At the foot of each drone leg, this part joins the leg to a skid that lies level and square across it. Take the crossing of the two axes as datum: the leg is a tube of 25 mm with a 1 mm wall, leans 13° from upright, and its end stands 13 mm from the skid's axis; the skid is a tube of 16 mm with a 1 mm wall that passes straight through, 20.5 mm above the ground. In a hard landing either end of the skid may touch first, with 380 N at 208 mm from the leg, and the skid bends by more than 9 mm, during which this part mustn't touch the ground; 400 are needed a year, for wet grass and grit.

The bending decides this one: 380 N at 208 mm is 79 N·m on the leg's socket. With 20 mm of grip, the pressure is about 6 × 79,000 / (25 × 20²) = 47 MPa, which aluminium stands easily. I mill it from bar, because two accurate bores must cross at right angles.

The leg's bore is slit, and an M3 screw through an ear pinches it. A 4 mm cross pin keeps the skid from turning out of line. The skid is held by a countersunk M3 screw from the outer side. It crosses the tube's flanks, near the neutral axis, and leaves the highly strained top and bottom whole.

Between leg and skid there are 5 mm of metal. Below the skid I leave only 2.5 mm and round the corners at 7 mm, which keeps the part 9.6 mm off the ground.

The part in build123d (millimetres):

```python
"""Tee. The axes of leg and skid cross at the origin; z runs up the leg, which leans 13° inboard, x points outboard and the skid lies along y."""

import math
from build123d import *

WAIST_Z = 388  # the body's seam and the arm roots' axes, over the floor
M3_CLEAR = 3.4
BELLY = 67  # depth of the flat belly, and the radius of its edge
SKID_D = 16
LEG_D = 25
SPLAY = 13
CAP_D = 30
CAP_DROP = 5.5
SKID_Z = CAP_D / 2 + CAP_DROP
LEG_REACH = (WAIST_Z - BELLY - SKID_Z) / math.cos(math.radians(SPLAY))  # skid's axis to the belly, along the leg
SLEEVE_D, EAR_R, EAR_W, EAR_H, PINCH_R, SLIT, SLIT_DEEP = 30, 25, 12, 12, 19.5, 1.5, 18
TEE_TOP, TEE_SEAT, TEE_BOTTOM, TEE_SIDE = 33, 13, 10.5, SLEEVE_D / 2 + 0.5
SUNK_HEAD = 6.72
SUNK_BY = 0.2
LEG_PIN_D = 4
LEG_PIN_IN = 7
BRACKET_PIN = 13
LOW = (Align.CENTER, Align.CENTER, Align.MIN)
HIGH = (Align.CENTER, Align.CENTER, Align.MAX)
CUT = Mode.SUBTRACT


def turned(profile, axis=Axis.X):
    """A solid of revolution from (along, radius) corners."""
    with BuildPart() as part:
        with BuildSketch(Plane.XY if axis == Axis.X else Plane.ZX):
            Polygon(*profile, align=None)
        revolve(axis=axis)
    return part.part


LEG_PIN_Z = (TEE_SEAT + LEG_PIN_IN, LEG_REACH - BRACKET_PIN)  # from the skid's axis


def pinch_sleeve():
    """Plan of a sleeve round the leg, with the ear that the pinch screw crosses."""
    with BuildSketch(mode=Mode.PRIVATE) as plan:
        Circle(SLEEVE_D / 2)
        Rectangle(EAR_R, EAR_W, align=(Align.MIN, Align.CENTER))
        fillet(plan.vertices().filter_by_position(Axis.X, LEG_D / 2, SLEEVE_D / 2 - 0.1), 5.5)
        fillet(plan.vertices().group_by(Axis.X)[-1], 1.5)
    return plan.sketch


def pinch_cut(mouth, pin, way):
    """Slit, screw hole and pin hole of a sleeve whose open end lies at z = mouth and looks along way."""
    with BuildPart(mode=Mode.PRIVATE) as cut:
        with Locations((PINCH_R, 0, mouth)):
            Box(PINCH_R, SLIT, 2 * SLIT_DEEP)
        with Locations(Pos(PINCH_R, 0, mouth - way * EAR_H / 2) * Rot(90, 0, 0)):
            Cylinder(M3_CLEAR / 2, SLEEVE_D, align=LOW)
            Cylinder(1.5, SLEEVE_D, align=HIGH)
        with Locations((0, 0, pin)):
            Cylinder(LEG_PIN_D / 2, SLEEVE_D + 2, rotation=(90, 0, 0))
    return cut.part


SKID_SCREW_SEAT = Pos(TEE_SIDE, 0, 0) * Rot(0, 90, 0)


def tee_end():
    """The tee seen along the skid."""
    side, under_ear = TEE_SIDE, TEE_TOP - EAR_H
    with BuildSketch(mode=Mode.PRIVATE) as end:
        Polygon((-side, TEE_TOP), (-side, 0), (-5, -TEE_BOTTOM), (side, -TEE_BOTTOM), (side, under_ear - 5), (EAR_R + 0.5, under_ear), (EAR_R + 0.5, TEE_TOP), align=None)
        fillet(end.vertices().filter_by_position(Axis.Y, -TEE_BOTTOM, under_ear - 4), 7)
    return end.sketch


plan, end = pinch_sleeve(), tee_end()
with BuildPart() as tee:
    with BuildSketch(Plane.XY.offset(-TEE_BOTTOM)):
        add(plan)
    extrude(amount=TEE_TOP + TEE_BOTTOM)
    with BuildSketch(Plane.XZ):
        add(end)
    extrude(amount=SLEEVE_D, both=True, mode=Mode.INTERSECT)
    add(turned([(TEE_SEAT, 0), (TEE_SEAT, LEG_D / 2 + 0.025), (TEE_TOP - 0.5, LEG_D / 2 + 0.025), (TEE_TOP, LEG_D / 2 + 0.525), (TEE_TOP, 0)], Axis.Z), mode=CUT)
    Cylinder(SKID_D / 2 + 0.025, 2 * SLEEVE_D, rotation=(90, 0, 0), mode=CUT)
    with Locations(SKID_SCREW_SEAT):
        CounterSinkHole(M3_CLEAR / 2, SUNK_HEAD / 2 + SUNK_BY, TEE_SIDE, 90)
        Cylinder(1.5, 2 * TEE_SIDE, align=HIGH, mode=CUT)
    add(pinch_cut(TEE_TOP, LEG_PIN_Z[0], 1), mode=CUT)

result = tee.part
```
